- A gearmotor of about 6 kg hangs under this piece and drives a wheel by chain.
- Datum: the output shaft's axis, where it leaves the gearbox's flat outboard side.
- The gearbox's flat top is 42 mm above the datum. It has four M8 threads, 36 and 64 mm inboard, each 26 mm ahead of and behind the shaft.
- A vertical 4 mm steel plate stands against the outboard side, from 104 mm ahead to 48 mm behind. The piece is welded to it.
- The chain runs rearward, 45 mm outboard of the datum, and pulls up to 1,160 N.
- Chain pitch is 9.525 mm. Tension must be adjustable fore and aft, with the screws turned from above.
- Two a year, one of each hand.

Hanging the gearbox from a flat shelf lets one set of screws both hold it and set the chain, so no separate tensioner is needed.

The shelf is laser-cut from 4 mm mild steel S235, the same thickness as the plate it is welded to. It is 76 mm wide and 148 mm long. The front tapers to 20 mm, which carries the weld well ahead of the gearbox and helps resist the chain's twist.

Four slots, 9 mm wide, let the M8 screws travel 10 mm fore and aft. Taking two links out of a worn chain shortens the centres by about 9.8 mm, so some slot position always suits the chain.

The free corners are rounded to 8 mm. With no bends, the same blank turned over serves the other side.

The model, in FreeCAD:

```python
"""Motor shelf, left hand. The origin lies on the gearbox's top, 42 mm above the brief's datum; x points outboard, y rearward, z up."""

import math
import FreeCAD as App
import Part
from FreeCAD import Vector

FRONT_POST_Y = -345
WHEEL_R = 290
CENTRES = 250.52
MOUNT_T, MOTOR_Z = 4, 262
MOTOR_Y = -math.sqrt(CENTRES ** 2 - (WHEEL_R - MOTOR_Z) ** 2)
GEARBOX_W = 76
GEARBOX_HALF = 48
MOTOR_BOLTS, MOTOR_SLOT = tuple((x, y) for y in (-26, 26) for x in (-36, -64)), 10  # in the gearbox's top

MOUNT_FRONT = FRONT_POST_Y - 8 - MOTOR_Y


def slot(x, y, length, width):
    """A slot along y through the shelf, its length given between the end centres."""
    r, h = width / 2, length / 2
    edges = [
        Part.LineSegment(Vector(x + r, y - h, 0), Vector(x + r, y + h, 0)).toShape(),
        Part.Arc(Vector(x + r, y + h, 0), Vector(x, y + h + r, 0), Vector(x - r, y + h, 0)).toShape(),
        Part.LineSegment(Vector(x - r, y + h, 0), Vector(x - r, y - h, 0)).toShape(),
        Part.Arc(Vector(x - r, y - h, 0), Vector(x, y - h - r, 0), Vector(x + r, y - h, 0)).toShape(),
    ]
    return Part.Face(Part.Wire(edges)).extrude(Vector(0, 0, MOUNT_T))


def motor_shelf_sheet():
    """The gear motor hangs under it. The chain is tensioned by sliding the motor along its slots, with the screws turned from above."""
    points = [(0, MOUNT_FRONT), (0, GEARBOX_HALF - 4), (-GEARBOX_W, GEARBOX_HALF - 4), (-GEARBOX_W, 4 - GEARBOX_HALF), (-20, MOUNT_FRONT)]
    outline = Part.makePolygon([Vector(x, y, 0) for x, y in points + points[:1]])
    shelf = Part.Face(outline).extrude(Vector(0, 0, MOUNT_T))
    # upright edges, except the two at x = 0
    corners = [e for e in shelf.Edges if e.BoundBox.ZLength > MOUNT_T / 2 and e.CenterOfMass.x < -1]
    shelf = shelf.makeFillet(8, corners)
    return shelf.cut([slot(x, y, MOTOR_SLOT, 9) for x, y in MOTOR_BOLTS])


result = motor_shelf_sheet()
Part.show(result)
```
